Each half of an optical disc mould has a cavity mirror with a water groove in its back. A plate behind the mirror closes that groove and passes the supplies through. One design serves both halves: two a mould, 80 a year.
- z 0 is the mould's plate, z 10 the mirror; sizes in mm from the axis.
- Surrounding bore: 150. A core up to 35.4 across passes the centre, with release air round it.
- The groove lies between radii 24.3 and 40.7. Water, 8 bar and up to 120 °C, arrives at (±8, -28) through 5.5 mm holes.
- Release air, 5 bar, crosses the z 0 face inside radius 46. It must stay apart from the water and from a vacuum line at (40, 40).
- M6 mirror screws pass at radius 67, on the diagonals.
- Melt presses the mirror back with up to 167 kN.

Water, air and vacuum cross this plate within a few centimetres, so the seals decide its layout. All O-rings have 2 mm cord in seats 1.5 mm deep, a squeeze of 25%. The ring grooves are 2.65 mm wide, so the cord fills 3.14 of 3.98 mm² and has room to swell.

On the mirror's side, grooves at radii 22 and 49 enclose the water. On the other side each 6 mm water hole has its own 11 mm seat, because release air crosses that face. A groove at radius 49 stops the air before it reaches the vacuum hole, which is sealed on both faces.

With the mould open, water tries to part plate and mirror with about 0.8 × π × (49² - 22²) = 4.8 kN, which the four M6 screws hold.

The 35.8 mm bore clears the core by 0.2 mm a side at its widest. Stainless 420 suits the hot water. The plate is turned, then ground parallel, because it sets the mirror's position.

CAD program (build123d, mm):

```python
"""Back plate."""

from collections import namedtuple
from math import cos, radians, sin, tan
from build123d import *

FRONT = (0, 0, 1)
REAR = (0, 0, -1)
TOP = (0, 1, 0)
BOTTOM = (0, -1, 0)
FAR = (1, 0, 0)
THREADS = {"M4": (4, 0.7, 3.3), "M5": (5, 0.8, 4.2), "M6": (6, 1, 5), "M8": (8, 1.25, 6.8), "M8x1": (8, 1, 7),
           "M10": (10, 1.5, 8.5), "M12": (12, 1.75, 10.2), "M16": (16, 2, 14), "M20x1.5": (20, 1.5, 18.5),
           "M30x1.5": (30, 1.5, 28.5), "R1/8": (9.73, 0.907, 8.8), "R1/4": (13.16, 1.337, 11.8), "R3/8": (16.66, 1.337, 15)}
Holes = namedtuple("Holes", "name side places d depth thread tapped cbore csink flat reamed",
                   defaults=(None, 0, None, 0, False, False))
Turned = namedtuple("Turned", "outside inside grooves sharp", defaults=((), (), ()))


def polar(radius, angle):
    return radius * cos(radians(angle)), radius * sin(radians(angle))


def level(points, z):
    return [(u, v, z) for u, v in points]


HALF = 95
BACK_T = 10
MIRROR_D = 150
CENTRE_D = 35.4
EDGE = 0.4
ROOT = 0.5
RISER_U = 8
WATER_V = -28
VACUUM_PORT = (40, HALF, 96)
WATER_AT, VACUUM_AT = [(-RISER_U, WATER_V), (RISER_U, WATER_V)], (VACUUM_PORT[0], 40)
SEAL_WIDE, SEAL_DEEP, SEAL_INNER_R, SEAL_OUTER_R = 2.65, 1.5, 22, 49  # grooves for 2 mm cord
MIRROR_SCREWS = [polar(67, a) for a in range(45, 360, 90)]
BACK_PLATE = Turned([(MIRROR_D - 0.2, BACK_T)], [(CENTRE_D + 0.4, BACK_T)])
BACK_GROOVES = [(FRONT, BACK_T, SEAL_INNER_R), (FRONT, BACK_T, SEAL_OUTER_R), (REAR, 0, SEAL_OUTER_R)]
BACK_HOLES = [
    Holes("mirror screws", REAR, level(MIRROR_SCREWS, 0), 6.6, BACK_T),
    Holes("water crossings", REAR, level(WATER_AT, 0), 6, BACK_T, cbore=(11, SEAL_DEEP)),
    Holes("vacuum crossing", REAR, level([VACUUM_AT], 0), 3, BACK_T, cbore=(8, SEAL_DEEP)),
    Holes("vacuum seal seat", FRONT, level([VACUUM_AT], BACK_T), 8, SEAL_DEEP, flat=True)]
DOWN = (Align.CENTER, Align.CENTER, Align.MAX)


def contour(steps):
    """Radius and z along a row of steps."""
    points, z = [], 0
    for d, end, *cone in steps:
        points += [(d / 2, z), ((cone[0] if cone else d) / 2, end)]
        z = end
    return list(dict.fromkeys(points))


def half_section(piece):
    """A turned piece as (radius, z, is a root). Square edges are chamfered and roots rounded, unless they stay sharp."""
    points = contour(piece.outside) + contour(piece.inside or [(0, piece.outside[-1][1])])[::-1]
    section = []
    for before, point, after in zip(points[-1:] + points, points, points[1:] + points[:1]):
        back, ahead = Vector(before) - point, Vector(after) - point
        eased = point[0] > 3 and point[1] not in piece.sharp and min(back.length, ahead.length) > 0.9
        turn = ahead.normalized().cross(back.normalized()).Z * eased
        if turn > 0.999:
            section += [(p.X, p.Y, False) for p in (way.normalized() * EDGE + point for way in (back, ahead))]
        else:
            section.append((*point, turn < -0.999))
    return section


def facing(point, side):
    """A place whose z points to that side and whose y points up, where it can."""
    across = FAR if side in (TOP, BOTTOM) else Vector(TOP).cross(Vector(side))
    return Plane(point, across, side).location


def drill(rows):
    """Cuts holes into the piece that is being built."""
    for hole in rows:
        with Locations(*[facing(point, hole.side) for point in hole.places]):
            Cylinder(hole.d / 2, hole.depth, align=DOWN, mode=Mode.SUBTRACT)
            if not hole.flat:
                with Locations((0, 0, -hole.depth)):
                    Cone(0, hole.d / 2, hole.d / 2 * tan(radians(20)), align=DOWN, mode=Mode.SUBTRACT)
            if hole.thread:
                Cylinder(THREADS[hole.thread][0] / 2, hole.tapped, align=DOWN, mode=Mode.SUBTRACT)
            if hole.cbore:
                Cylinder(hole.cbore[0] / 2, hole.cbore[1], align=DOWN, mode=Mode.SUBTRACT)
            if hole.csink:
                Cone(0, hole.csink / 2, hole.csink / 2, align=DOWN, mode=Mode.SUBTRACT)


def slot(rows):
    """Cuts slots and pockets into the piece that is being built."""
    for row in rows:
        for start, end in row.runs:
            run = Vector(end) - start
            with BuildSketch(Plane(run / 2 + start, run, row.side)) as pocket:
                RectangleRounded(run.length, row.width, row.radius)
            extrude(pocket.sketch, -row.depth, mode=Mode.SUBTRACT)


def turned(piece, holes=(), slots=()):
    section = half_section(piece)
    with BuildPart() as part:
        with BuildSketch(Plane.XZ) as profile:
            Polygon(*[(r, z) for r, z, _ in section], align=None)
            for r, z, root in section:
                if root:
                    fillet(profile.vertices().sort_by_distance((r, z))[0], ROOT)
            for d, z, width in piece.grooves:
                with Locations((d / 2, z)):
                    Rectangle(d, width, align=Align.MIN, mode=Mode.SUBTRACT)
        revolve(axis=Axis.Z)
        slot(slots)
        drill(holes)
    return part.part


with BuildPart() as back:
    add(turned(BACK_PLATE, BACK_HOLES))
    for side, z, radius in BACK_GROOVES:
        with BuildSketch(facing((0, 0, z), side)):
            Circle(radius + SEAL_WIDE / 2)
            Circle(radius - SEAL_WIDE / 2, mode=Mode.SUBTRACT)
        extrude(amount=-SEAL_DEEP, mode=Mode.SUBTRACT)

result = back.part
```
